A hand-pumped 20-tonne puller has a ram that leaves its cylinder at the lower end. This part closes that end, guides the rod and stops the ram. Heights count from the cylinder's end face.

- Cylinder: M60 x 1.5 inside thread from 0 to 19 mm, a relief to 22 mm, then a 55 mm bore.
- Rod: 31.92 mm, sliding, often dirty and wet.
- The ram's 41.5 mm shoulder lands on this part at 22 mm, with up to 205 kN if someone keeps pumping.
- A return spring, 43.4 mm inside and 53 mm outside, rests on the same face with 225 to 710 N.
- The spring's room is dry; it must breathe without drawing in dirt.
- Nothing may stand out below the end face except a soft lip.
- It must come out for service.
- 3,000 a year.

The 205 kN stop load settles the material. The shoulder bears on a ring from 33 to 40.5 mm across, 433 mm², so the pressure is about 475 MPa. 42CrMo4 tempered to 35 HRC takes that, with a yield near 980.

The ring is turned, 22 mm high, and threaded over its full height. About 18 mm engages; counting half of it as metal, the thread shears at 205,000/(π × 59 × 9) = 123 MPa.

The bore is honed to 32 mm and guides the rod over about 13 mm. Below that lies a 40 x 5 mm groove, open toward the lip, for a standard wiper to ISO 6195 A.

Two blind 5 mm holes take a pin spanner, so nothing stands out. A third goes right through as the vent, with a 5.8 mm counterbore that squeezes a 6 mm felt plug. The spring's end coil covers most of this hole and leaves the air a narrow gap.

CAD program (CadQuery, mm):

```python
"""Stop ring."""

import math
import cadquery as cq

DRILL_SLOPE = math.tan(math.radians(59))  # 118 degree drill point
RING_THREAD = 60
RING_H = 22
ROD_D = 32
WIPER_OD = 40
WIPER_Z = 4
WIPER_H = 5
WIPER_RELIEF = 37.5
RING_HOLE, RING_HOLE_AT, RING_HOLE_DEPTH = 5, 24.5, 6  # two blind holes for a pin spanner, and a vent
FILTER_L = 8
FILTER_SEAT = 5.8


def drilled(d, depth):
    """What a drill takes out along z: full size from 0 to depth, then its point."""
    tip = depth + d / 2 / DRILL_SLOPE
    return (
        cq.Workplane("XZ")
        .polyline([(0, 0), (d / 2, 0), (d / 2, depth), (0, tip)])
        .close()
        .revolve(360, (0, 0, 0), (0, 1, 0))
    )


relief = cq.Workplane("XY").circle(WIPER_RELIEF / 2).extrude(WIPER_Z)
groove = cq.Workplane("XY", origin=(0, 0, WIPER_Z)).circle(WIPER_OD / 2).extrude(WIPER_H)

ring = (
    cq.Workplane("XY")
    .circle(RING_THREAD / 2)
    .circle(ROD_D / 2)
    .extrude(RING_H)
    .cut(relief)
)
ring = ring.faces("<Z or >Z").edges(cq.selectors.RadiusNthSelector(-1)).chamfer(1)
ring = ring.faces(">Z").edges(cq.selectors.RadiusNthSelector(0)).chamfer(0.5)
ring = ring.faces("<Z").edges(cq.selectors.RadiusNthSelector(0)).chamfer(0.5)
ring = ring.cut(groove)

pin_hole = drilled(RING_HOLE, RING_HOLE_DEPTH)
for x in (-RING_HOLE_AT, RING_HOLE_AT):
    ring = ring.cut(pin_hole.translate((x, 0, 0)))

# vents the spring's room
vent = cq.Workplane("XY").circle(RING_HOLE / 2).extrude(RING_H)
ring = ring.cut(vent.translate((0, RING_HOLE_AT, 0)))
ring = ring.cut(drilled(FILTER_SEAT, FILTER_L).translate((0, RING_HOLE_AT, 0)))

result = ring
```
